- Closes the top of a pipette cylinder and holds a sprung piston seal inside it.
- Datum: the cylinder's top face. The cylinder is 8.76 mm outside and 7.1 mm inside at the top.
- Two opposite ears on the cylinder, 4 mm wide and 10.4 mm over their ends, have their undersides at −5.5 mm.
- A 5.05 mm piston slides through the middle and must not rub.
- Below: the seal's spring, 6.6 mm outside, compressed 3 mm at about 0.5 N/mm.
- Above: the piston's return spring, 5.4 mm inside and 6.1 mm outside, stands on this part with 0.8 to 1.5 N.
- Cylinders stand in a row at 9 mm pitch, with the ears across the row. Across the row there is 17 mm of room.
- Pushed on straight from above at assembly, without tools.
- Greasy and damp, 4 to 40 °C.
- Eight per pipette, 160,000 a year.

The seal's spring pushes up with only 3.4 × 0.5 = 1.7 N, so a snap fit is enough, and it saves a thread in a cylinder that has no room for one. Acetal suits the snap and moulds cheaply at 160,000 a year.

The plate is 1.2 mm thick and 8.6 mm wide, which leaves 0.4 mm to the next one in the row. Its 5.25 mm hole, when centred, clears the piston by 0.1 mm a side and is still smaller than the return spring's inside, so the coils stand on solid plate.

The hooks alone would not keep the ring centred: their flat faces can slide along the ears' flat ends, so the ring could shift 0.1 mm along the row and rub on the piston. So a round step stands under the plate, 7.0 mm across and 0.4 mm deep, with the hole running on through it. The step enters the cylinder's 7.1 mm bore with 0.05 mm a side, which leaves 0.05 mm to the piston. A sloped edge, 0.1 mm high, helps it find the bore. When the seal's spring lifts the ring by the hooks' 0.15 mm of spare height, 0.4 − 0.1 − 0.15 = 0.15 mm of the step's full width is still in the bore. The step also squeezes that spring by 3.4 mm instead of 3, hence the 1.7 N above.

Two hooks, 4 mm wide and 0.85 mm thick, reach down past the ears and catch 0.35 mm under them, with 0.15 mm of height to spare. Because they are long, snapping on strains them only 3 × 0.85 × 0.35 / (2 × 5.65²) = 1.4%. Sloped tips spread them on the way down.

Windows of 4 × 1 mm above the catches let steel reach the catch faces through the plate, so a simple two-plate mould will do.

The model, in build123d:

```python
"""Cover ring."""

from build123d import *

PLAY = 0.1
PISTON_D = 5.05
RING_T = 1.2
EAR_H = 5.5
STEP_R, STEP_H = 3.5, 0.4

catch, hole = -EAR_H - 0.15, PISTON_D / 2 + PLAY
with BuildPart() as ring:  # two long hooks snap under the cylinder's ears
    with BuildSketch():
        RectangleRounded(8.6, 12.3, 1.5)
        Circle(hole, mode=Mode.SUBTRACT)
        with GridLocations(0, 9.6, 1, 2):
            Rectangle(4, 1, mode=Mode.SUBTRACT)
    extrude(amount=RING_T)
    with BuildSketch(Plane.XZ):  # a step in the cylinder's bore keeps the hole off the piston
        Polygon((hole, -STEP_H), (STEP_R - 0.15, -STEP_H), (STEP_R, 0.1 - STEP_H), (STEP_R, 0), (hole, 0), align=None)
    revolve(axis=Axis.Z)
    with BuildSketch(Plane.YZ):
        Polygon((5.3, 0), (5.24, catch), (4.85, catch), (4.85, catch - 0.25), (5.35, catch - 1.25), (6.08, catch - 1.25), (6.15, 0), align=None)
        mirror(about=Plane.YZ)
    extrude(amount=2, both=True)

result = ring.part
```
